Requirements for a guide post in a fishing reel's clutch. Two stand side by side on a plate; a yoke rides up and down them, and they also hold the reel's cover. Heights are from the plate's upper face.

- Plate: 1.5 mm thick, 3.05 mm hole.
- Cam slide, from 0 to 1.2 mm: its 4.7 mm wide slot slides past the post, and the slot's ends stop against it. A hard push on the clutch lever gives 310 N here, possibly all on one post.
- Yoke: bore 4.75 mm, working between 1.2 and 8.5 mm.
- Coil spring above the yoke: 5.0 mm inside.
- Cover: inner face at 13.5 mm, 1.0 mm thick, hole 3.5 mm. The post supports and centres it, and takes an M2.5 × 6 screw from outside.
- Greased, with some salt water.
- 40,000 a year, two per reel.

One plain cylinder can guide the yoke, the spring and the slide, so I keep the post at 4.5 mm over its whole working length. That leaves 0.25 mm of play in the yoke and 0.2 mm in the slot. It is turned from brass C260, left bare, because it runs in grease.

The foot is a 3 mm tail, staked under the plate into a 4.4 mm head. The slide strikes within 1.2 mm of the plate, on average 0.6 mm up, so the tail sees only 310 × 0.6 = 186 N·mm, or 70 MPa in bending, and 310 / 7.07 = 44 MPa in shear, even if one post takes it all.

The shoulder at 13.5 mm carries the cover. A 3.4 mm pilot, 0.7 mm high, centres it and ends 0.3 mm below its outer face, so the screw head clamps the cover and not the pilot. The thread goes 7 mm down from the pilot's end, 1.3 mm deeper than the screw reaches.

The model, in FreeCAD:

```python
"""Yoke post."""

import FreeCAD as App
import Part
from FreeCAD import Vector

SHEET = 1.5
SCREW_THREAD = (2.5, 0.45)
SCREW_TAP = 7
PILOT_D = 3.4
PILOT_H = 0.7
STAKE_H = 0.6
STAKE_LIP = 0.7
WALL = 1
RIGHT_DEPTH = 14.5
ROOM = RIGHT_DEPTH - WALL
YOKE_POST_D = 4.5
YOKE_POST_TAIL = 3


def edges_at(shape, z):
    """The edges that lie wholly at height z."""
    return [e for e in shape.Edges if all(abs(p.z - z) < 1e-6 for p in e.discretize(5))]


def tapped(body, d, pitch, depth):
    """A blind thread from the top face."""
    top = Vector(0, 0, ROOM + PILOT_H)
    down = Vector(0, 0, -1)
    thread = Part.makeCylinder(d / 2, depth, top, down)
    drill = Part.makeCylinder((d - pitch) / 2, depth + 3 * pitch, top, down)
    return body.cut(thread).cut(drill)


post = Part.makeCylinder(YOKE_POST_D / 2, ROOM)

# A tail from the shoulder through a sheet, and the head that is rolled over it.
tail = Part.makeCylinder(YOKE_POST_TAIL / 2, SHEET, Vector(0, 0, -SHEET))
head = Part.makeCylinder(YOKE_POST_TAIL / 2 + STAKE_LIP, STAKE_H, Vector(0, 0, -SHEET - STAKE_H))
head = head.makeFillet(0.4, edges_at(head, -SHEET - STAKE_H))

# The post's upper shoulder carries a pilot for the cover's hole, tapped for the cover's screw.
pilot = Part.makeCylinder(PILOT_D / 2, PILOT_H, Vector(0, 0, ROOM))
pilot = pilot.makeChamfer(0.1, edges_at(pilot, ROOM + PILOT_H))

post = post.fuse(tail).fuse(head).fuse(pilot)

result = tapped(post, *SCREW_THREAD, SCREW_TAP)
Part.show(result)
```
